The last stretch of a pump's water circuit cools an upright exhaust can and then hands the water back to the plant. Datum: the can's axis, with height 0 at the centre of the side arm that enters the can from the left.

- Can: 304L, 76.1 mm outside, top edge at height 118. Arm: 42.4 mm outside.
- Water arrives from a 10 × 1.5 mm 304L tube that ends 46 mm left of the axis, 43.2 mm in front of it, at height 35.5, pointing right.
- A flat tie crosses to the can from the left at height 122.
- The outlet is a plain 10 mm tube end for a compression fitting. It needs at least 30 mm straight and 15 mm of air to the can.
- Spread the cooling over the can above the arm, with room for a brazing torch between turns.
- 2 l/min at up to 4 bar; 300 a year.

The incoming tube already points along a tangent of the can, so a straight of 46 mm leads directly into the winding. The coil is 10 × 1.5 mm 304L, the same as the tube it is welded to, and is bent in one piece from about 0.73 m.

The centre line has a radius of 43.2 mm, which leaves 0.15 mm for braze. That is over four tube diameters, an easy bend. The tube winds 843 degrees, or 2.3 turns, at 34.5 mm pitch. It climbs 81 mm, from 9 mm above the arm to the can's top edge. Neighbouring turns stand 24 mm apart, open to a torch. On the left, the highest pass stays well below the tie.

The tube then leaves on a tangent, 48 mm straight. Its end stands about 23 mm clear of the can, enough for the fitting's nut.

The part in CadQuery (millimetres):

```python
"""Condenser coil.

The origin is the middle of the inlet end: 45.9 left of the can's axis, 43.2 in front of it, 35.5 above the arm's centre.
x points right, y to the back and z up.
"""

from math import ceil, degrees, pi, sqrt
import cadquery as cq

CAN_X = 166
CAN_D = 76.1
WATER_D = 10
WATER_WALL = 1.5
BRAZE_GAP, ROOT_GAP = 0.15, 0.1
STANDS_OFF = WATER_D / 2 + BRAZE_GAP
JOINT_X = 120
COIL_EASE = 6  # length over which the pitch changes
CAN_PITCH, CAN_WRAP = 34.5, 843


def two_arcs(start, enters, end, leaves):
    """Two tangent arcs between two points with given directions."""
    chord, both = end - start, enters + leaves
    arm = chord.dot(chord) / (chord.dot(both) + sqrt(chord.dot(both) ** 2 + 2 * (1 - enters.dot(leaves)) * chord.dot(chord)))
    middle = (start + end + (enters - leaves) * arm) / 2
    first = cq.Edge.makeTangentArc(start, enters, middle)
    return [first, cq.Edge.makeTangentArc(middle, first.tangentAt(1), end)]


def centre_line(moves):
    """Edges of a tube that starts along x: ("FEED", length), ("BEND", angle, radius, pitch)."""
    here, edges = cq.Location(), []
    for word, *sizes in moves:
        if word == "FEED":
            start, here = here, here * cq.Location((sizes[0], 0, 0))
            edges.append(cq.Edge.makeLine(cq.Plane(start).origin, cq.Plane(here).origin))
        else:
            angle, r, pitch = sizes
            slope, ease = pitch / (2 * pi * r), degrees(COIL_EASE / r)
            enters = edges[-1].tangentAt(1)
            parts = ceil(angle / 90)
            steps = [ease] + [(angle - 2 * ease) / parts] * parts + [ease]
            for i, step in enumerate(steps, 1):
                start = cq.Plane(here).origin
                here = (
                    here
                    * cq.Location((0, r, pitch * step / 360))
                    * cq.Location((0, 0, 0), (0, 0, 1), step)
                    * cq.Location((0, -r, 0))
                )
                plane = cq.Plane(here)
                leaves = (plane.xDir + plane.zDir * (0 if i == len(steps) else slope)).normalized()
                edges += two_arcs(start, enters, plane.origin, leaves)
                enters = leaves
    return edges


CAN_COIL_R = CAN_D / 2 + STANDS_OFF
CONDENSER_COIL = [("FEED", CAN_X - JOINT_X - ROOT_GAP), ("BEND", CAN_WRAP, CAN_COIL_R, CAN_PITCH), ("FEED", 48)]

path = cq.Wire.assembleEdges(centre_line(CONDENSER_COIL))
tube = cq.Workplane("YZ").circle(WATER_D / 2).sweep(path, transition="transformed")
bore = cq.Workplane("YZ").circle(WATER_D / 2 - WATER_WALL).sweep(path, transition="transformed")

walls = tube.faces("not %PLANE").vals() + bore.faces("not %PLANE").vals()
ends = [
    cq.Face.makeFromWires(outer.outerWire(), [inner.outerWire()])
    for outer, inner in zip(tube.faces("%PLANE").vals(), bore.faces("%PLANE").vals())
]

result = cq.Workplane(obj=cq.Solid.makeSolid(cq.Shell.makeShell(walls + ends)))
```
